This is the barrel of a rodless air cylinder, 688 mm long between two caps 54 mm wide, and 5,000 are needed a year. All positions are from the bore's axis.

A 32 mm piston runs inside at up to 8 bar. Its web, 6.2 mm wide over its sliding pads, comes out at the top and carries a carriage, which slides on flat tracks 26.5 mm up and 5.8 to 11.3 mm to each side. A sealing band closes the web's way from inside, with barbs 0.2 mm proud a side at 17.7 to 17.9 mm up. A steel strip 11 × 0.15 mm covers it flush from outside, held by a 1.5 mm square magnet strip under each edge. Each cap needs four M5 threads on a 40 mm square and an air way 10.5 mm aside and 20 mm down. Switches 5.1 mm wide drop in from both sides. The carriage presses down with 480 N, and the barrel is held only at its ends.

A constant section with this many grooves calls for an extrusion, in 6063-T6. The die gives the screw cores, two 6 mm passages, one of which is the air way, and six 7 mm hollows that save mass. A bridge stays over the slot until the bore is sized; then the slot is milled 6.5 mm wide, 0.15 mm clear of the pads on each side.

Pressure bends the open section. The wall opposite the slot is left 10.5 mm thick. The most stressed place is the 5.5 mm behind the switch grooves: 12.8 N/mm × 18.75 mm over 5.5²/6, plus tension, is about 50 MPa at 8 bar. The outside is 53 mm wide, just inside the caps.

The switch grooves have 5.3 mm mouths and widen to 6.6 mm behind a 1.2 mm lip. The strip's recess is 11.3 mm wide and 0.15 mm deep, with a groove for a magnet strip at each edge. The M5 threads are 15 mm deep, and the bore's ends are bevelled so that seals enter unharmed.

The part in build123d (millimetres):

```python
"""Barrel."""

import math
from build123d import *

BORE, STROKE, DEAD_LENGTH = 32, 500, 250
LENGTH = STROKE + DEAD_LENGTH
DRILL_POINT = 140
LEAD_IN = 0.4
M5 = 5
M5_CORE = 4.2
SIDES = (-1, 1)
CAP_L = 31
SCREW_SQUARE = 40
PASSAGE_Y = 10.5
PASSAGE_Z = -20
PASSAGE_D = 6
BARREL_L, BARREL_W, TOP_W = LENGTH - 2 * CAP_L, 53, 42.5
TOP = BARREL_W / 2
RIB_STEP, RIB_DROP = 2.6, 3
SWITCH_MOUTH, SWITCH_LIP, SWITCH_W, SWITCH_DEPTH, ENTRY_L, ENTRY_W = 5.3, 1.2, 6.6, 5, 14, 12  # takes a slot 8 switch, 5.1 wide, dropped in from outside
CLAMP_GROOVE_Z, CLAMP_GROOVE_W, CLAMP_GROOVE_DEPTH, BARREL_BEVEL = -23, 3, 2, 2
HOLLOW_D, HOLLOW_PLACES = 7, ((11.5, 20), (20.5, 10.5), (20.5, -10.5))  # the wall opposite the slot stays whole
SLOT_W, SCREW_PORT_THREAD, BORE_LEAD_IN = 6.5, 15, 0.7  # the bore is sized to H11 and the slot milled to +0.05
MAGNET_STRIP_W, MAGNET_STRIP_PLAY = 1.5, 0.1  # a magnet strip under each edge holds the cover strip down
STRIP_RECESS = 0.15
RECESS_W = 11.3
STRIP_Z = TOP - STRIP_RECESS
BAND_W = 11
BAND_ROOT_Z = 16.7
BAND_BARB_Z = 17.5
BAND_BARB = 0.2
BAND_TOP = 18.4
SCREW_PLACES = [(y * SCREW_SQUARE / 2, z * SCREW_SQUARE / 2) for y, z in ((-1, -1), (1, -1), (1, 1), (-1, 1))]


def slope(degrees):
    return math.tan(math.radians(degrees))


def mirrored(half):
    """The corners of an outline that is symmetric about its upright axis, from those of its right half."""
    return [*half, *((-u, *rest) for u, *rest in reversed(half) if u)]


def outline(corners, plane=Plane.XY):
    """A sketch through corners (u, v) or (u, v, radius)."""
    area = sum(a[0] * b[1] - a[1] * b[0] for a, b in zip(corners, [*corners[1:], corners[0]]))
    with BuildSketch() as sketch:
        Polygon(*[corner[:2] for corner in corners][::1 if area > 0 else -1], align=None)
        for u, v, *radius in corners:
            if radius:
                fillet(sketch.vertices().sort_by_distance((u, v, 0))[0], radius[0])
    return plane * sketch.sketch.faces()[0]


def drilling(*steps, point=DRILL_POINT, lead=LEAD_IN):
    """The room of a stepped hole along -z: steps of (diameter, depth), a lead-in and the last drill's point."""
    radius = steps[0][0] / 2
    corners, depth = [(0, 1), (radius + lead, 1)], lead
    if lead:
        corners.append((radius + lead, 0))
    for diameter, end in steps:
        corners += [(diameter / 2, -depth)] * bool(depth) + [(diameter / 2, -end)]
        depth = end
    corners.append((0, -depth - steps[-1][0] / 2 * slope(90 - point / 2)))
    with BuildPart() as room:
        revolve(outline(corners, Plane.XZ), Axis.Z)
    return room.part


def mouth(origin, outward):
    """The place of a hole's mouth."""
    return Location(Plane(origin, z_dir=outward))


def band_corners(play=0.0):
    """The right half of the sealing band; its flank runs out into the bore as a feather edge, so that no gap passes the round seals."""
    rib, lip = SLOT_W / 2, BAND_W / 2
    fall = (BAND_ROOT_Z - math.sqrt((BORE / 2) ** 2 - lip ** 2)) / (lip - rib)
    return [(lip + 1, 0), (lip + 1, BAND_ROOT_Z - fall * (lip + 1 - rib)), (rib, BAND_ROOT_Z), (rib, BAND_BARB_Z), (rib + BAND_BARB + play, BAND_BARB_Z + 0.2),
            (rib + BAND_BARB + play, BAND_BARB_Z + 0.4), (rib - BAND_BARB * (not play), BAND_TOP + play)]


def barrel_section():
    side, rib = BARREL_W / 2, TOP_W / 2
    with BuildSketch() as section:
        add(outline(mirrored([
            (side - BARREL_BEVEL, -side, 1), (side, BARREL_BEVEL - side, 1), (side, CLAMP_GROOVE_Z, 1), (side - CLAMP_GROOVE_DEPTH, CLAMP_GROOVE_Z, 0.6),
            (side - CLAMP_GROOVE_DEPTH, CLAMP_GROOVE_Z + CLAMP_GROOVE_W, 1), (side, CLAMP_GROOVE_Z + CLAMP_GROOVE_W + CLAMP_GROOVE_DEPTH, 1),
            (side, -SWITCH_MOUTH / 2, 0.7), (side - SWITCH_LIP, -SWITCH_MOUTH / 2, 0.3), (side - SWITCH_LIP, -SWITCH_W / 2, 0.3),
            (side - SWITCH_DEPTH, -SWITCH_W / 2, 1), (side - SWITCH_DEPTH, SWITCH_W / 2, 1),
            (side - SWITCH_LIP, SWITCH_W / 2, 0.3), (side - SWITCH_LIP, SWITCH_MOUTH / 2, 0.3), (side, SWITCH_MOUTH / 2, 0.7),
            (side, TOP - 2 * RIB_DROP - 0.5, 1.4), (rib + RIB_STEP + 0.6, TOP - 2 * RIB_DROP, 0.5), (rib + RIB_STEP + 0.4, TOP - RIB_DROP, 1.4),
            (rib + 0.4, TOP - RIB_DROP + 0.4, 0.6), (rib, TOP, 1.4)])))
        Circle(BORE / 2, mode=Mode.SUBTRACT)
        recess, floor = RECESS_W / 2, STRIP_Z - MAGNET_STRIP_W
        land = recess - MAGNET_STRIP_W - MAGNET_STRIP_PLAY
        add(outline(mirrored([*band_corners(0.05), (SLOT_W / 2, STRIP_Z), (land, STRIP_Z), (land, floor), (recess, floor), (recess, TOP + 1)])), mode=Mode.SUBTRACT)
        with Locations(*SCREW_PLACES):
            Circle(M5_CORE / 2, mode=Mode.SUBTRACT)
        with Locations(*[(s * PASSAGE_Y, PASSAGE_Z) for s in SIDES]):
            Circle(PASSAGE_D / 2, mode=Mode.SUBTRACT)
        with Locations(*[(s * y, z) for s in SIDES for y, z in HOLLOW_PLACES]):
            Circle(HOLLOW_D / 2, mode=Mode.SUBTRACT)
    return section.sketch


end = BARREL_L / 2
with BuildPart() as barrel:
    extrude(Plane.YZ * barrel_section(), end, both=True)
    with Locations(*[mouth((s * end, y, z), (s, 0, 0)) for s in SIDES for y, z in SCREW_PLACES]):
        add(drilling((M5, SCREW_PORT_THREAD), point=180), mode=Mode.SUBTRACT)
    with Locations(*[mouth((s * end, 0, 0), (s, 0, 0)) for s in SIDES]):
        add(drilling((BORE - 1, 2), point=180, lead=BORE_LEAD_IN + 0.5), mode=Mode.SUBTRACT)
    for s in SIDES:  # the switch grooves open out at the +x end only
        with BuildSketch(Plane.XZ.offset(s * BARREL_W / 2)):
            with Locations((end, 0)):
                RectangleRounded(2 * ENTRY_L, ENTRY_W, 3)
        extrude(amount=SWITCH_LIP + 1, both=True, mode=Mode.SUBTRACT)

result = barrel.part
```
